- This is the outer skin of a nose hatch, through which cargo slides out of an uncrewed aircraft.
- Datum: the tip of the nose. The opening's plane passes 120 mm aft and 75 mm below it, and rises aft at 41°.
- Outside, it continues the fuselage: 436 mm wide at 250 mm aft, with the crown 304 mm up; 568 mm wide at 550 mm aft, with the crown 465 mm up. That last width lies below the opening, so the shell itself is 512 mm wide there.
- A seal 3.4 mm high when shut lies on the opening's plane.
- An aluminium ring just inside the shell's edge, drawn 0.05 mm clear of it, takes the latches. Two upright aluminium plates, 40 mm to each side of the middle, follow the crown 0.15 mm below the shell and take the hinge arms.
- Air pressure up to 1.5 kPa at 180 km/h; rain and salt.
- The seam to the fuselage must look even.
- Yearly need: 24.

Latches and hinges load the ring and the two plates, so the shell only has to keep its shape against 1.5 kPa and be light to lift.

I lay it up in one piece over a plug: three plies of 160 g/m2 carbon cloth in epoxy round a thin foam core, 2 mm thick. The curved nose stiffens itself, and a single piece has no joint in the airflow. Pressed sheet metal would need a large tool for 24 a year.

The edge is trimmed flat, 3.4 mm above the opening's plane, which is the height of the squeezed seal. There is no flange or hole in the shell, because everything that needs a screw sits on the metal inside. It is bonded to ring and plates while they are latched shut on the aircraft. The gaps of 0.05 mm at the ring and 0.15 mm at the plates are too thin for that: shell and ring can differ by a few tenths, and where carbon touches aluminium, salt water eats the aluminium. The shell's outside has to follow the fuselage, so the room must come from the metal: I ask the designer of ring and plates to draw both 0.5 mm clear of the shell, measured square to it, before any are made. That is 0.45 mm more at the ring and 0.35 mm more at the plates; the shell stays as it is. I lay a strip of glass cloth 0.1 mm thick into the glue wherever shell and metal meet. Where the parts come 0.3 mm too close, 0.2 mm is still left for cloth and glue. Glue then takes up the small errors, and the seam comes out even.

The model, in FreeCAD:

```python
"""Hatch shell."""

import math
import FreeCAD as App
import Part
from FreeCAD import Vector

LINES = [(0, 0, 0, 0), (60, 106, 138, -58), (250, 218, 304, -125), (550, 284, 465, -195), (1000, 300, 611, -227), (1500, 278, 677, -140),
         (2000, 235, 659, 25), (2500, 181, 595, 178), (3000, 130, 530, 268), (3500, 88, 480, 318), (3900, 56, 446, 350)]
FULLNESS = 0.1
SKIN = 2
DOME_AT = 3760
DOME = 140
SILL_AT = Vector(0, 120, -75)
SILL_SLOPE = 41
SILL = App.Placement(SILL_AT, App.Rotation(Vector(1, 0, 0), SILL_SLOPE))  # the plane in which the hatch closes
SEAL_SHUT = 3.4
Y = Vector(0, 1, 0)


def sin(degrees):
    return math.sin(math.radians(degrees))


def cos(degrees):
    return math.cos(math.radians(degrees))


def oval_point(half, bottom, top, angle, full=FULLNESS):
    s, c = sin(angle), cos(angle)
    return half * s * (1 + full * c * c), (top + bottom) / 2 - (top - bottom) / 2 * c * (1 + full * s * s)


fair_lines = Part.BSplineCurve()
fair_lines.interpolate(Points=[Vector(*row[1:]) for row in LINES], Parameters=[math.sqrt(row[0]) for row in LINES])


def loft_point(root, angle):
    """The outer surface at station root squared; angle 0 is the belly, 180 the crown."""
    half, top, bottom = fair_lines.value(root)
    y = root * root
    dome = math.sqrt(1 - (max(y - DOME_AT, 0) / DOME) ** 2)
    x, z = oval_point(half, bottom, top, angle)
    middle = (top + bottom) / 2
    return Vector(x * dome, y, middle + (z - middle) * dome)


def skin_point(root, angle, wall):
    """The same, a wall further in. Its sections stay flat and lie one wall further aft."""
    point = loft_point(root, angle)
    if root > 0 and wall:
        out = (loft_point(root + 0.001, angle) - point).cross(loft_point(root, angle + 0.01) - loft_point(root, angle - 0.01))
        out.normalize()
        if out.dot(Vector(sin(angle), 0, -cos(angle))) < 0:
            out = out * -1
        point = point - Vector(out.x, 0, out.z) * (wall * (1 + out.y) / (1 - out.y ** 2))
    return point + Y * wall


def skin_face(end, wall):
    """The port half of the skin, from the tip of the nose to a station."""
    last = math.sqrt(end - wall)
    count = max(48 if end > DOME_AT else 12, round(last / 1.5))
    angles = [180 * j / 24 for j in range(25)]
    grid = [[skin_point(last * i / count, a, wall) for a in angles] for i in range(count + 1)]
    surface = Part.BSplineSurface()
    surface.approximate(Points=grid, DegMin=3, DegMax=5, Continuity=2, Tolerance=0.02)
    # belly and crown lines run exactly in the plane of symmetry and meet in the tip of the nose
    for u in range(1, surface.NbUPoles + 1):
        for v in (1, surface.NbVPoles):
            pole = surface.getPole(u, v)
            surface.setPole(u, v, Vector(0, pole.y, pole.z))
    for v in range(1, surface.NbVPoles + 1):
        surface.setPole(1, v, Y * wall)
    return surface.toShape()


def whole_skin(end, wall=0.0):
    """Both halves of the skin as one shell, open at the aft end."""
    port = skin_face(end, wall)
    skin = Part.makeCompound([port, port.mirror(Vector(0, 0, 0), Vector(1, 0, 0))])
    skin.sewShape()
    return skin.Shells[0]


def make_hatch():
    """Drawn with the opening's plane level and Z pointing out of it; the origin lies in that plane, 120 mm aft of the tip of the nose and 75 mm below it."""
    to_sill = SILL.inverse().toMatrix()
    outer = whole_skin(950).transformed(to_sill)
    inner = whole_skin(960, SKIN).transformed(to_sill)
    # the two skins divide the space above the seal; the thin piece between them is the hatch
    above = Part.makeBox(2000, 2500, 1500, Vector(-1000, -1000, SEAL_SHUT))
    pieces, _ = above.generalFuse([outer, inner])
    return min(pieces.Solids, key=lambda s: s.Volume)


result = make_hatch()
Part.show(result)
```
